On each side of a ride-on fork truck, a backrest post and a sensor stand above a low frame arm. They need a deck to stand on.

The arm consists of two upright plates with their top edges at the same height. Across the truck, from the inner plate's inner face, the plates occupy 0 to 25 mm and 150 to 165 mm. Lengthwise positions start at the end of a raised sill, at 0.

- The post's foot is 50 × 80 mm and covers 50 to 100 mm across and 483 to 563 mm lengthwise.
- A driver's push puts 250 N on the post, 1,078 mm up, along the truck.
- The sensor's base is centred 90 mm across and 313 mm along.
- A wheel rocker swings forward to 575 mm at deck height. Its stop, a 40 mm square bar, lies on the deck from 563 mm rearward, 25 to 65 mm across, and butts against the post's rear wall.
- The post and the sensor's base stay on for good.
- 200 a year, two per truck.

The deck bridges a 125 mm gap and must hold the foot of a tall post. I use a laser-cut S355 plate, 160 × 570 × 8 mm, welded along both arm plates.

The post's push becomes a pair of forces at its front and rear walls: 250 N × 1,078 / 80 = 3.4 kN each. The deck ends 10 mm behind the rear wall, so only about 50 mm of its length, from the middle of the foot to the end, carries that wall's force across the gap. The bending stress there is about 100 MPa with both edges clamped, and twice that if they were hinged, against a yield strength of 355 MPa. No rib is needed underneath.

The plate stops 5 mm short of the arm's outer face, which leaves a ledge for the weld inside the truck's width. It starts 3 mm behind the sill. It ends at 573 mm, 10 mm past the post's foot, so that the foot can be welded at the rear too and the rocker still swings clear. The rocker's stop covers 15 mm of the rear wall, which stay unwelded; on the other 35 mm, a weld with a 3 mm throat carries the 3.4 kN at about 32 MPa.

The corners have a 4 mm radius. With no holes, the same plate fits both sides when turned over.

The model, in OpenSCAD:

```openscad
// Arm deck. x runs across from the truck's middle, with the inner plate's inner face at 285; y runs lengthwise, with the raised sill's end at 1087; z is 0 at the deck's underside.

$fn = 96;

HALF = 450;
PILLAR_FOOT = 1087;
RIB_X = 285;
DECK_T = 8;

module oblong(u0, u1, v0, v1, r) {
    translate([u0 + r, v0 + r])
        offset(r = r)
            square([u1 - u0 - 2 * r, v1 - v0 - 2 * r]);
}

module block(x0, x1, y0, y1, z0, z1, r) {
    translate([0, 0, z0])
        linear_extrude(height = z1 - z0)
            oblong(x0, x1, y0, y1, r);
}

block(RIB_X, HALF - 5, PILLAR_FOOT + 3, 1660, 0, DECK_T, 4);
```
